Under the roller deck of a pallet vehicle runs an open cable duct. It needs a cover against dirt and splinters that fall between the rollers.

- The duct is 1,280 mm long, 92 mm wide outside and open at the top.
- Two M4 threaded spacers stand in it, level with the tops of its walls, on the centre line 250 mm each side of the middle.
- Four leads of up to 8 mm leave upward at mid-length, 15 mm off the centre line toward the vehicle's side. They pass a rubber grommet with a 28 mm bore that sits in a 36 mm hole.
- The rollers' undersides are 39 mm above the duct's walls.
- It comes off for rewiring, with hands and cables near its edges.
- Dry indoor air; 120 pieces a year.

Dirt falls from above, so the lid should overlap the duct like a box lid. I fold it from 1 mm galvanised sheet with 10 mm rims that hang down outside the duct. The rims also stiffen a strip 1,280 mm long that is held by only two screws.

Inside the rims it is 94 mm wide: 1 mm of play on each side of the 92 mm duct, so it drops on without prising. It rests on the wall tops and the two spacers, through 4.5 mm holes for M4.

The 36 mm grommet hole is cut in the same laser program. The outline is brushed to R0.3 before folding, because hands and cables pass it. The zinc is protection enough indoors, so the lid isn't painted.

The part in CadQuery (millimetres):

```python
"""Duct lid. Lies rims down; the leads to the deck leave by its grommet.

Drawn upside down, rims up: z = 0 is the face that rests on the duct, and -Y points to the vehicle's side.
"""

import cadquery as cq

CROSS_X = 250
DUCT_Y = 310
DUCT_W = 90
DUCT_HALF = 640
DUCT_T = 1
LID_RIM = 10
LID_EXIT_Y = 325
LID_EXIT_D = 28
GROMMET_WALL = 4
CLEARANCE = {3: 3.4, 4: 4.5, 5: 5.5, 6: 6.6, 8: 9, 10: 11}
EDGE_BREAK = 0.3  # on the cut edges of pieces that are too long for the tumbler


def pan_sides(inside, length, height, thickness, radius):
    """A folded pan with two sides; the radius is inside the bends."""
    hollow = (
        cq.Workplane("XY")
        .box(length, inside, height, centered=(True, True, False))
        .edges("|X and <Z")
        .fillet(radius)
    )
    return (
        cq.Workplane("XY", origin=(0, 0, -thickness))
        .box(length, inside + 2 * thickness, height + thickness, centered=(True, True, False))
        .edges("|X and <Z")
        .fillet(radius + thickness)
        .cut(hollow)
    )


DUCT_SCREWS = [(-CROSS_X, 0), (CROSS_X, 0)]

lid = pan_sides(DUCT_W + 4 * DUCT_T, 2 * DUCT_HALF, LID_RIM, DUCT_T, DUCT_T)
lid = lid.pushPoints(DUCT_SCREWS).circle(CLEARANCE[4] / 2).cutThruAll()
lid = lid.pushPoints([(0, DUCT_Y - LID_EXIT_Y)]).circle(LID_EXIT_D / 2 + GROMMET_WALL).cutThruAll()

# Outline, except round holes, is brushed round on both faces at the bench, between laser and brake
lid = lid.edges("(<X or >X or >Z) exc (>Z and |Y)").fillet(EDGE_BREAK)

result = lid
```
